A rod is needed between the piston and the yoke of an air gripper, 800 a year. Taking the piston's hub face as zero, the yoke's seat lies 35.5 mm ahead, at the bottom of a 12.05 mm socket 1.5 deep. An M6 screw runs through all three parts and clamps them with about 6.7 kN. The piston has a centring spigot, 8.36 across and 2.5 long, and an O-ring of 6 x 1.5 must seal round the screw just beyond it. The outside slides 24 mm through a 12 mm lip seal and a 12.2 mm hole, at up to 7 bar. If one jaw grips alone, the yoke bends the joint with 484 N × 20 mm = 9.7 N m.

The lip seal wants a hard, smooth surface, so the rod is C45, turned and drilled from bar, ground, and hard chromed to a finished 11.96 mm.

Its 35.5 mm length fills the space between hub and socket, so the screw clamps metal on metal. The rear counterbore is 8.4 across and 4.4 deep: 2.5 for the spigot and 1.9 for the O-ring, which is squeezed from 1.5 to 1.2 mm on the screw's shank. The rest is bored 6.6 to clear the screw.

The front end tapers by 0.4 on the radius over 1 mm, to ease the rod through the lip seal from behind. At that end 9.7 N m of bending gives about 80 MPa, against about 105 MPa from the screw's clamping, so the joint stays closed.

The part in build123d (millimetres):

```python
"""Rod."""

from build123d import *

MOUTH = 0.3  # chamfer at the mouth of a hole
PIVOT_Y = 82.5
ROD_D = 12
PLUG_END = 8
PISTON_L = 14.5
HUB_H = 1.5
BUMPER_T = 3
PISTON_Y = PLUG_END + BUMPER_T
GLAND_D = 8.4
GLAND_W = 1.9
SPIGOT_L = 2.5
CAM_Y = PIVOT_Y - 14.5
DRIVER_BACK = 7
SOCKET_DEPTH = 1.5
ROD_Y = PISTON_Y + PISTON_L + HUB_H
ROD_L = CAM_Y - DRIVER_BACK + SOCKET_DEPTH - ROD_Y
ROD_FIT, ROD_BORE, ROD_COUNTERBORE = ROD_D - 0.04, 6.6, SPIGOT_L + GLAND_W
ROD_LEAD = (0.4, 1)  # deep, long: eases the rod through its seal


def half_section(points):
    """The (radius, z) outline of a turned piece."""
    with BuildSketch(Plane.XZ, mode=Mode.PRIVATE) as section:
        with BuildLine():
            Polyline(*points, close=True)
        make_face()
    return section.sketch


r, seat = ROD_FIT / 2, GLAND_D / 2
with BuildPart() as rod:
    revolve(half_section([(seat + MOUTH, 0), (r - MOUTH, 0), (r, MOUTH), (r, ROD_L - ROD_LEAD[1]), (r - ROD_LEAD[0], ROD_L),
                          (ROD_BORE / 2, ROD_L), (ROD_BORE / 2, ROD_COUNTERBORE), (seat, ROD_COUNTERBORE), (seat, MOUTH)]), Axis.Z)

result = rod.part
```
